We need the nut that clamps the bearings on the output shaft of a robot joint. Measure everything from the outer face of the last bearing's inner ring, away from the bearing.

The shaft has an M40 × 1.5 thread from 2 to 9 mm, with a 1 mm chamfer at its end. At 9 mm a flat plate, bolted on later, covers the shaft's end and turns with it. The inner ring is 50.5 mm across, and the standing outer ring begins at 51 mm. A 50 × 62 × 5 lip seal sits in the housing from 0.5 to 5.5 mm and needs a surface to run on; its lip touches at 2.5 mm. It keeps the gear grease in.

Clamping force is up to 10 kN. The fitter tightens from the open end, before the plate goes on, and thread locker keeps the setting. The joint turns slowly and to and fro. Quantity: 450 a year, three per robot.

There is no room for a nut and a separate seal sleeve side by side, so the nut does both jobs. Its outside is turned to 50 mm, the seal's own size, and the lip runs directly on it. The same diameter presses on the bearing's inner ring and stays 0.5 mm clear of the outer one.

It is turned and threaded from C45 tube. Steel gives the lip a track that is hard enough for so slow a joint, and the thread enough strength: about 6 mm, or four turns, engage.

The length is 8.7 mm, which leaves 0.3 mm to the plate, so the plate clamps on the shaft and never on the nut.

A hexagon would break up the seal's track. Instead, one slot, 5 mm wide and 2 mm deep, is milled right across the open face and gives a pin wrench two places to grip. It ends 6.7 mm from the bearing, 1.2 mm short of the seal. The 0.5 mm chamfer is too small to lead the lip over the edge: it narrows the nut only to 49 mm there, where a 50 mm seal needs about 46.5 mm, and the slot's corners could cut the lip. The seal is therefore pushed on over a thin, smooth sleeve that covers the edge and the slot and tapers to 46 mm in front; it is drawn off afterwards.

The part in build123d (millimetres):

```python
"""Preload nut. Preloads the joint bearings; the lip seal runs on it.
The face on the bearing is at z = 12 and the open face at z = 3.3: the brief's distances run from z = 12 toward -z."""

import math
from build123d import *

CAM_T = 3
JOINT_BEARING, JOINT_BEARING_AT = (40, 62, 12), (12, 30)
NUT_R = 25


def oblong(x0, x1, half, r=0, middle=0):
    return [(x0, middle - half, r), (x1, middle - half, r), (x1, middle + half, r), (x0, middle + half, r)]


def level(z):
    """A level plane at height z, facing +z."""
    return Plane.XY.offset(z)


def outline(points, on=Plane.XY, inset=0):
    """A sketch through corners (x, y) or (x, y, radius), anticlockwise. inset moves all edges, or each, inward."""
    count, spots = len(points), [Vector(p[0], p[1]) for p in points]
    insets = inset if isinstance(inset, (tuple, list)) else [inset] * count
    ways = [(spots[(k + 1) % count] - spots[k]).normalized() for k in range(count)]
    moved, radii = [], []
    for k, point in enumerate(points):
        bend = ways[k - 1].cross(ways[k]).Z
        moved.append(spots[k] + (ways[k] * insets[k - 1] - ways[k - 1] * insets[k]) / bend if inset else spots[k])
        radii.append(max(point[2] - math.copysign(1, bend) * min(insets[k - 1], insets[k]), 0.5) if point[2:] and point[2] else 0)
    with BuildSketch(on) as sketch:
        Polygon(*[(p.X, p.Y) for p in moved], align=None)
        for spot, radius in zip(moved, radii):
            if radius:
                fillet(sketch.vertices().sort_by_distance(spot)[0], radius)
    return sketch.sketch


def chamfered(points):
    """A turned profile, with each (r, z, chamfer) opened into two corners."""
    out = []
    for k, point in enumerate(points):
        here = Vector(point[0], point[1])
        ends = [here + (Vector(p[0], p[1]) - here).normalized() * point[2] for p in (points[k - 1], points[(k + 1) % len(points)])] if point[2:] else [here]
        out += [(p.X, p.Y) for p in ends]
    return out


def revolved(points, on=Plane.XY, mode=Mode.ADD):
    """Revolves corners (r, z) or (r, z, radius) about the plane's z."""
    revolve(outline(points, Plane(on.origin, on.x_dir, -on.y_dir)), Axis(on.origin, on.z_dir), mode=mode)


def turned(points, on=Plane.XY, mode=Mode.ADD):
    revolved(chamfered(points), on, mode)


def tube(inner, outer, start, end, edge=0.3):
    return [(inner, start, edge), (outer, start, edge), (outer, end, edge), (inner, end, edge)] if edge else [(inner, start), (outer, start), (outer, end), (inner, end)]


JOURNAL_R = JOINT_BEARING[0] / 2
PRELOAD_NUT = tube(JOURNAL_R, NUT_R, CAM_T + 0.3, JOINT_BEARING_AT[0], 0.5)
NUT_SLOT = (5, 2)

with BuildPart() as part:
    turned(PRELOAD_NUT)
    extrude(outline(oblong(-NUT_R - 1, NUT_R + 1, NUT_SLOT[0] / 2), level(CAM_T + 0.3)), NUT_SLOT[1], mode=Mode.SUBTRACT)

result = part.part
```
